A height rod on a scale's column has two telescoping tubes. This is the fixed outer one. Its top edge is where adult heights are read, and is the datum; distances are downward.

- Inner rod: 32.2 x 12.2 mm, slides inside with little play. Its lower end is 1,078 mm down when retracted.
- Slider neck: 4 mm thick, comes out through the right side 7.75 mm behind the front face, and travels down to 517 mm.
- Child scale on the front face: 60 to 105 cm every 5 mm, with 105 cm at 59 mm and 60 cm at 509 mm.
- From behind: two brackets, each with two M4 screws 16 mm apart, at 328 and 968 mm; M4 stop screws 8.5 mm left of centre at 101 and 1,071 mm; and a friction spring inside the back, on 3 mm rivets at 10 and 20 mm.
- The inner rod must pass the spring and carry a stop.
- Indoors, handled daily. 4,000 a year.

A constant section more than a metre long is a job for extrusion, in aluminium 6063-T6. The tube is sawn to 1,080 mm, just enough to cover the retracted inner rod.

The section is 36 mm wide with 1.5 mm walls. Two small ribs inside keep the inner rod in the front part, with 0.4 mm of play a side and 0.6 mm in depth. Between the ribs, 4.5 mm stays free behind that part for the friction spring and the stops.

The back is 2.2 mm thick, only three turns of an M4 thread. A land 26 mm wide doubles it to 4.4 mm, or six turns, and brings the depth to 23.2 mm.

The slider's slot, 6 mm wide, is routed through the right wall only and is open at the top. Below it the tube stays closed and stiff in twist.

The 91 marks are engraved 0.25 mm deep in three lengths, so that whole centimetres and every fifth one stand out. The rod is anodised black, and the marks are then filled with white paint, so that they can be read.

The part in FreeCAD (millimetres):

```python
"""Outer rod, standing on z = 0: its top edge, the datum, lies at z = 1080, and its front face on y = 0.

MOUNT_ZS, STOP_ZS and BRAKE_Z count from the floor, 88 mm below the rod.
"""

from math import sin, sqrt, tan
import FreeCAD as App
import Part
from FreeCAD import Vector

MAT_TOP = 102
OUTER_W, OUTER_D, OUTER_WALL, OUTER_BACK, OUTER_SLOT, OUTER_Y, OUTER_Z, OUTER_L = 36, 21, 1.5, 2.2, 6, 425, 88, 1080
LAND_W, LAND_T = 26, 2.2  # the back is thicker where it is tapped
OUTER_FULL = OUTER_D + LAND_T
INNER_D = 12.2
INNER_SLOT = 5
INNER_Z = 180
INNER_Y = OUTER_Y + OUTER_WALL + 0.15
SLOT_Y = INNER_Y + INNER_D / 2
RAISED, REACH, LOWEST, MARK, MARK_DEPTH, MARK_IN = 90, 870, 600, 5, 0.25, 1.6
STOP_X, STOP_UP, STOP_GAP = -8.5, 12, 4.75
STOP_ZS = [INNER_Z + STOP_UP - RAISED - STOP_GAP, INNER_Z + STOP_UP + REACH + STOP_GAP]
MOUNT_ZS = (210, 850)
MOUNT_SCREWS = [(-8, -10), (8, -10)]
BRAKE_Z = 1158
BRAKE_RIVETS = (0, -10)
HINGE_Z = 1253
HINGE_UP = 11
NECK_T = 4
NECK_BOTTOM = -62
INDEX = -54
HEIGHT_NOW = HINGE_Z - HINGE_UP - MAT_TOP
SLIDER_DROP = HEIGHT_NOW - RAISED - LOWEST  # with the inner rod right down
INNER_SLOT_END = HINGE_Z + NECK_BOTTOM - SLIDER_DROP + sqrt(INNER_SLOT ** 2 - NECK_T ** 2) / 2
OUTER_SLOT_END = INNER_SLOT_END - RAISED - 3
OUTER_MARKS = {h: MAT_TOP + h + HINGE_UP + INDEX - OUTER_Z for h in range(LOWEST, HEIGHT_NOW - RAISED + 1, MARK)}  # read at the slider's index


def outline(*corners):
    """A face through corners (x, y, radius)."""
    points = [Vector(x, y, 0) for x, y, radius in corners]
    arcs = []
    for i, (x, y, radius) in enumerate(corners):
        corner = points[i]
        to_last = (points[i - 1] - corner).normalize()
        to_next = (points[(i + 1) % len(points)] - corner).normalize()
        half = to_last.getAngle(to_next) / 2
        setback = radius / tan(half)
        middle = corner + (to_last + to_next).normalize() * (radius / sin(half) - radius)
        arcs.append((corner + to_last * setback, middle, corner + to_next * setback))
    edges = []
    for i, (start, middle, end) in enumerate(arcs):
        edges.append(Part.LineSegment(arcs[i - 1][2], start).toShape())
        edges.append(Part.Arc(start, middle, end).toShape())
    return Part.Face(Part.Wire(edges))


def symmetric(*right):
    return outline(*right, *[(-x, y, radius) for x, y, radius in reversed(right)])


def mark_length(height):
    return 24 if height % 50 == 0 else 14 if height % 10 == 0 else 8


def engraved(rod, width, marks):
    """V grooves across the front face, y = 0, from its right edge."""
    x = width / 2 - MARK_IN
    grooves = []
    for h, z in marks.items():
        section = Part.makePolygon([
            Vector(x, MARK_DEPTH, z),
            Vector(x, 0, z + MARK_DEPTH),
            Vector(x, -MARK_DEPTH, z),
            Vector(x, 0, z - MARK_DEPTH),
            Vector(x, MARK_DEPTH, z),
        ])
        grooves.append(Part.Face(section).extrude(Vector(-mark_length(h), 0, 0)))
    return rod.cut(grooves)


def outer_section():
    """The outside and the room inside it."""
    x, rib, back = OUTER_W / 2 - OUTER_WALL, INNER_Y - OUTER_Y + INNER_D + 0.45, OUTER_D - OUTER_BACK
    room = symmetric((x, OUTER_WALL, 0.5), (x, rib, 0.5), (x - 3, rib, 0.6), (x - 3, rib + 1.5, 0.6), (x, rib + 1.5, 0.5), (x, back, 0.5))
    outside = symmetric((OUTER_W / 2, 0, 1.5), (OUTER_W / 2, OUTER_D, 1.5), (LAND_W / 2 + LAND_T, OUTER_D, 1), (LAND_W / 2, OUTER_FULL, 1))
    return outside, room


def back_holes(points, radius):
    return [
        Part.makeCylinder(radius, OUTER_BACK + LAND_T, Vector(x, OUTER_FULL, z), Vector(0, -1, 0))
        for x, z in points
    ]


OUTER_TAPS = [(STOP_X, z - OUTER_Z) for z in STOP_ZS] + [(x, z + dz - OUTER_Z) for z in MOUNT_ZS for x, dz in MOUNT_SCREWS]
OUTER_RIVETS = [(0, BRAKE_Z + dz - OUTER_Z) for dz in BRAKE_RIVETS]

outside, room = outer_section()
rod = outside.extrude(Vector(0, 0, OUTER_L)).cut(room.extrude(Vector(0, 0, OUTER_L)))

# for the slider's neck
slot_bottom, slot_top = OUTER_SLOT_END - OUTER_Z, OUTER_L + 5
slot_y, slot_r = SLOT_Y - OUTER_Y, OUTER_SLOT / 2
front_bottom = Vector(0, slot_y - slot_r, slot_bottom)
front_top = Vector(0, slot_y - slot_r, slot_top)
back_bottom = Vector(0, slot_y + slot_r, slot_bottom)
back_top = Vector(0, slot_y + slot_r, slot_top)
slot = Part.Wire([
    Part.Arc(front_bottom, Vector(0, slot_y, slot_bottom - slot_r), back_bottom).toShape(),
    Part.LineSegment(back_bottom, back_top).toShape(),
    Part.LineSegment(back_top, front_top).toShape(),
    Part.LineSegment(front_top, front_bottom).toShape(),
])
rod = rod.cut(Part.Face(slot).extrude(Vector(OUTER_W, 0, 0)))

rod = rod.cut(back_holes(OUTER_TAPS, 2))  # M4
rod = rod.cut(back_holes(OUTER_RIVETS, 1.55))

result = engraved(rod, OUTER_W, OUTER_MARKS)
Part.show(result)
```
